In a toy's disc launcher a slide moves the lowest foam disc, 35 × 5 mm, forward out of its stack once a second; we need 100,000 slides a year. Take the stack's axis and the track's floor as datum. The ABS track is 38.6 mm wide, with 0.4 mm radii along the foot of its walls, and ribs 4.65 mm above the floor keep the slide down. A crank turns 19.6 mm behind the axis with a 10 mm throw; its 4 mm pin reaches 4.1 mm up. Drawn back, the slide must clear the stack's tube, 18.9 mm in radius at its foot. It must bring the disc's centre at least 15 mm forward. The next disc then rests on it. Feeding takes 2 N; a jam gives 12 N in mid-stroke.

A straight slot across the slide turns the crank's circle into a 20 mm stroke and also draws the slide back, so no return spring is needed. I mould it in acetal, which slides easily on the ABS track.

- The front edge rests 19.7 mm behind the stack's axis, 0.8 mm clear of the tube, and ends 0.3 mm ahead of it. That moves the disc's centre 17.8 mm forward.
- At 4.4 mm it is thinner than a disc, and it passes the ribs with 0.25 mm to spare.
- It is 38.2 mm wide but only 19.3 mm long, so I check for jamming. Its corners, rounded by 1 mm in front and 2.5 mm behind, leave 15.8 mm to bear on the walls. With the pin 10 mm off centre and a friction of 0.2, the walls take 2 × 0.2 × 10 / 15.8 = 25% of the push. It doesn't lock.
- The lower edges are chamfered by 0.4 mm to clear the track's radii.
- Pockets from below leave a 1.6 mm top and even walls.

The part in FreeCAD (millimetres):

```python
"""Pusher."""

import math
import FreeCAD as App
import Part
from FreeCAD import Vector

WALL, THIN, RIB = 2.0, 1.6, 1.3
PLAY = 0.2
DRAFT = 0.7
RIB_ROOT = 0.4
MODULE = 0.5
PINION_TEETH = 10
WHEEL_TEETH = 30
CAM_TEETH = 60
CENTRES = MODULE * (PINION_TEETH + WHEEL_TEETH) / 2 + 0.1
CAM_CENTRES = MODULE * (PINION_TEETH + CAM_TEETH) / 2 + 0.1
TRACK_X = 19.3
ROTOR_AT = (27, -20)
TRAIN = 3 * CENTRES + CAM_CENTRES
CAM_AT = (0, ROTOR_AT[1] + math.sqrt(TRAIN**2 - ROTOR_AT[0] ** 2))
THROW = 10
CAM_PIN = 4
PUSHER_X, PUSHER_Y, PUSHER_THICK = TRACK_X - PLAY, (19.7, 39), 4.4  # drawn back, it stands 0.8 behind the magazine's bore, so that the next disc drops


def slope(angle):
    return math.tan(math.radians(angle))


def polar(radius, angle, centre=(0, 0)):
    return centre[0] + radius * math.cos(math.radians(angle)), centre[1] + radius * math.sin(math.radians(angle))


def oblong(a0, a1, b0, b1, front_radius, back_radius):
    """The rounded corners of a rectangle, each as (centre, radius, start angle, end angle)."""
    (a0, a1), (b0, b1) = sorted((a0, a1)), sorted((b0, b1))
    f, b = front_radius, back_radius
    return (
        ((a0 + f, b0 + f), f, 180, 270),
        ((a1 - f, b0 + f), f, 270, 360),
        ((a1 - b, b1 - b), b, 0, 90),
        ((a0 + b, b1 - b), b, 90, 180),
    )


def stadium(p, q, radius):
    """The round ends of a slot with its centres at p and q."""
    way = math.degrees(math.atan2(q[1] - p[1], q[0] - p[0]))
    return (q, radius, way - 90, way + 90), (p, radius, way + 90, way + 270)


def outline(turns, z, grow=0.0):
    """A closed wire of arcs joined by lines, set out by grow."""
    arcs = []
    for centre, radius, start, end in turns:
        arcs.append([Vector(*polar(radius + grow, angle, centre), z) for angle in (start, (start + end) / 2, end)])
    edges = []
    for arc, following in zip(arcs, arcs[1:] + arcs[:1]):
        edges.append(Part.Arc(*arc).toShape())
        edges.append(Part.LineSegment(arc[-1], following[0]).toShape())
    return Part.Wire(edges)


def pad(turns, tip, root, draft=DRAFT):
    """An outline extruded along Z: true at tip, and wider by its draft toward root."""
    return Part.makeLoft([outline(turns, tip), outline(turns, root, abs(root - tip) * slope(draft))], True, True)


front, back = PUSHER_Y
slot, half = CAM_AT[1] + THROW, (CAM_PIN + PLAY) / 2

part = pad(oblong(-PUSHER_X, PUSHER_X, front, back, 1, 2.5), 0, PUSHER_THICK, -1)
part = part.makeChamfer(RIB_ROOT, [e for e in part.Edges if abs(e.CenterOfMass.z) < 1e-4])  # clears the roots of the track's walls

pockets = []
for k in (1, -1):
    for span in ((front + THIN, slot - half - THIN), (slot + half + THIN, back - THIN)):
        pockets.append(pad(oblong(k * RIB / 2, k * (PUSHER_X - WALL), *span, 0.5, 0.5), PUSHER_THICK - THIN, -1))
    pockets.append(pad(oblong(k * (THROW + half + WALL), k * (PUSHER_X - WALL), slot - half, slot + half, 0.5, 0.5), PUSHER_THICK - THIN, -1))
part = part.cut(pockets)
part = part.cut(pad(stadium((-THROW - 0.3, slot), (THROW + 0.3, slot), half), -1, PUSHER_THICK + 1, 0.5))

result = part
Part.show(result)
```
